In a heavy-lift drone, a 3.3 mm thick distribution board carrying up to 360 A needs a prop near its two battery plugs, so that it doesn't bend when a pack is plugged in or pulled off. The board's underside is 21.7 mm above a 3 mm aluminium plate; both have a clearance hole for M3 on the same vertical line, and an M3 × 10 button screw comes in from each side. Pushing or pulling a plug with 100 N puts about 80 N on the prop, and no current may find a way from the board to the plate. 200 are needed a year.

The prop has to carry 80 N either way and insulate, so I turn it from acetal bar; a metal post would join the board's screw to the aluminium plate. It is 21.7 mm long and 6 mm across. Around the M3 thread that leaves 21 mm² of plastic, which sees about 4 MPa.

A 2.5 mm hole runs right through and is tapped 9 mm deep from each end. The screws reach in about 7 mm, so they get more than two diameters of thread in the soft material and never bottom. Their tips stay 8 mm apart, which keeps the two sides insulated. The ends have 0.3 mm chamfers. Turning suits 200 pieces, because it needs no tooling.

CAD program (CadQuery, mm):

```python
"""Board post."""

import cadquery as cq

M3_CORE = 2.5
BAY_Z = 243  # upper face of the aluminium plate
BAY_H = 30
ROOF_Z = BAY_Z + BAY_H
POST_D = 6
PDB_T, PDB_GAP = 3.3, 5
PDB_Z = ROOF_Z - PDB_GAP - PDB_T
PDB_POST_THREAD = 9


def standoff(length, thread):
    """A round post, tapped M3 at both ends."""
    r, edge = POST_D / 2, 0.3
    return (
        cq.Workplane("XY")
        .circle(r)
        .extrude(length)
        .faces("<Z or >Z")
        .edges()
        .chamfer(edge)
        .faces(">Z")
        .workplane()
        .hole(M3_CORE)
        .faces(">Z")
        .workplane()
        .hole(3, thread)
        .faces("<Z")
        .workplane()
        .hole(3, thread)
    )


def make_board_post():
    return standoff(PDB_Z - BAY_Z, PDB_POST_THREAD)


result = make_board_post()
```
